Inside each motor of a six-rotor drone, one fixed part carries the windings outside and the shaft's bearings inside. Design it.

Heights are above the motor deck:

- Deck: 2.5 mm thick, with a 30 mm centre hole and four 4.5 mm holes on a 44 mm circle. Screws come from below.
- Stator: 30 mm bore, 20 mm long, glued on, underside at 12 mm. The rotor turns round it with an air gap of 0.5 mm. Its coils hang down to 7 mm, outside 55 mm diameter.
- Shaft: 12 mm, in two sealed bearings, 12 × 24 × 6. The lower one's underside is level with the deck's top; a clip on the shaft pushes its inner ring up.
- The rotor's roof is at 38 mm, with a 1 mm shim between it and the upper bearing's inner ring.
- Loads: 140 N lift, 5.5 N m, 3,800 rpm.
- Rain and spray get in. 9,000 a year.

Everything here is round and must run true to one axis, so the part is turned from 6061 bar; only four M4 threads are added. With an air gap of 0.5 mm, concentric seats matter more than anything a casting could save.

The post ends at 37 mm, level with the upper bearing's top. The bearings then sit 31 mm apart at their centres, as far as the rotor's roof allows. The bore between them narrows to 21 mm. The lower bearing's outer ring pushes up against that shoulder, so the lift goes straight into the flange.

The flange is 54 mm wide and 6 mm thick, inside the coils, and gives the M4 screws their thread. A spigot of 29.9 mm centres it in the deck.

A 34 mm step at 12 mm height seats the stator. The seat above it is 29.96 mm, for a thin glue line: 5.5 N m over 1,885 mm² at 15 mm radius is only 0.2 MPa. About 3 mm of wall remains round the upper bearing.

The part in FreeCAD (millimetres):

```python
"""Motor base. Carries the stator outside and both bearings inside (seats M7). The deck's top is at z = 26."""

import math
import FreeCAD as App
import Part
from FreeCAD import Vector

POD_Z = (-25, 26)
BASE_D, BASE_T, BASE_PCD, PILOT_D, PILOT_L, SEAT_D = 54, 6, 44, 30, 2.5, 34
STATOR_Z = 38
STATOR_BORE = 30
POST_TOP, POST_BORE = 63, 21
BEARING_D = 24
BEARING_W = 6


def sin(degrees):
    return math.sin(math.radians(degrees))


def cos(degrees):
    return math.cos(math.radians(degrees))


def polar(radius, count, start=0):
    return [(radius * cos(start + k * 360 / count), radius * sin(start + k * 360 / count)) for k in range(count)]


def half_section(profile):
    """Half of a round piece's section, from (radius, height) points, to revolve about z."""
    points = [Vector(r, 0, z) for r, z in profile]
    return Part.Face(Part.makePolygon(points + points[:1]))


BASE_Z = POD_Z[1]
STATOR_SEAT = STATOR_BORE - 0.04
BEARING_SEAT = BEARING_D - 0.01
BASE_OUTSIDE = [(STATOR_SEAT / 2 - 0.5, POST_TOP), (STATOR_SEAT / 2, POST_TOP - 0.5), (STATOR_SEAT / 2, STATOR_Z), (SEAT_D / 2, STATOR_Z), (SEAT_D / 2, BASE_Z + BASE_T),
                (BASE_D / 2 - 0.5, BASE_Z + BASE_T), (BASE_D / 2, BASE_Z + BASE_T - 0.5), (BASE_D / 2, BASE_Z), (PILOT_D / 2 - 0.05, BASE_Z),
                (PILOT_D / 2 - 0.05, BASE_Z - PILOT_L + 0.5), (PILOT_D / 2 - 0.55, BASE_Z - PILOT_L)]
BASE_INSIDE = [(BEARING_D / 2 + 0.5, POST_TOP), (BEARING_SEAT / 2, POST_TOP - 0.5), (BEARING_SEAT / 2, POST_TOP - BEARING_W), (POST_BORE / 2, POST_TOP - BEARING_W),
               (POST_BORE / 2, BASE_Z + BEARING_W), (BEARING_SEAT / 2, BASE_Z + BEARING_W), (BEARING_SEAT / 2, BASE_Z - PILOT_L + 0.5),
               (BEARING_D / 2 + 0.5, BASE_Z - PILOT_L)]

base = half_section(BASE_OUTSIDE + BASE_INSIDE[::-1]).revolve(Vector(0, 0, 0), Vector(0, 0, 1), 360)
for x, y in polar(BASE_PCD / 2, 4, 45):
    base = base.cut(Part.makeCylinder(4 / 2, BASE_T, Vector(x, y, BASE_Z)))  # M4

result = base
Part.show(result)
```
